Two of these connect a pump's motor to the harness, so it's 1,000,000 a year. The plug takes standard 6.3 x 0.8 mm blades (IEC 61210), 7.8 mm long, with a 1.7 mm detent hole 4.5 mm from the tip. They stand face to face at 5 mm pitch.

Each one is moulded into a glass-filled plastic block. With the block's lower face as zero, the plastic goes up to 2.6 mm over the full width and on to 3.4 mm above the tabs, which covers their upper ends, and the blade's tip has to be at -9 mm. The plug pushes with up to 40 N and pulls when it's taken off. A wire is soldered on beside the blade, outside the block and out of the plug's way. The current is under 0.2 A. The air around is warm and damp.

Brass C260 is springy, conducts well and takes solder. The tab is one flat stamping from 0.8 mm strip, so nothing has to be bent. It is tumbled to break the edges and then tinned against the damp.

Above the 7.8 mm blade comes a shoulder 1.2 mm high, which bears on the block's underside. Allowing for the rounded corners, it has about 3.6 mm² there, so a 40 N push gives 11 MPa on the plastic.

A stem 3.4 mm wide goes up into the block and widens to a 4.8 mm anchor, which holds against the pull. The shoulder runs out 2.4 mm to one side as an ear for the wire, clear of the blade. The blade's tip has 1 mm cut corners to find the plug.

The model, in CadQuery:

```python
"""Terminal tab."""

import cadquery as cq

TAB_W = 6.3
TAB_T = 0.8
TAB_L = 7.8
DETENT_D = 1.7
DETENT_AT = 4.5
STEM_W, STEM_L, ANCHOR_W, ANCHOR_H, SHOULDER_H, EAR_L = 3.4, 1.4, 4.8, 1.2, 1.2, 2.4

blade, stem, tip = TAB_W / 2, STEM_W / 2, -SHOULDER_H - TAB_L

anchor = (
    cq.Workplane("XY")
    .center(0, STEM_L + ANCHOR_H / 2)
    .rect(ANCHOR_W, ANCHOR_H)
    .extrude(TAB_T / 2, both=True)
)

tab = (
    cq.Workplane("XY")
    .polyline([
        (blade - 1, tip), (blade, tip + 1), (blade, -SHOULDER_H),
        (blade + EAR_L, -SHOULDER_H), (blade + EAR_L, 0),
        (stem, 0), (stem, STEM_L), (-stem, STEM_L), (-stem, 0),
        (-blade, 0), (-blade, tip + 1), (1 - blade, tip),
    ])
    .close()
    .moveTo(0, tip + DETENT_AT)
    .circle(DETENT_D / 2)
    .extrude(TAB_T / 2, both=True)
    .union(anchor)
)

# every corner is rounded except those of the stem
result = (
    tab.edges("|Z")
    .filter(lambda e: abs(e.Center().x) > stem + 0.1)
    .fillet(0.4)
)
```
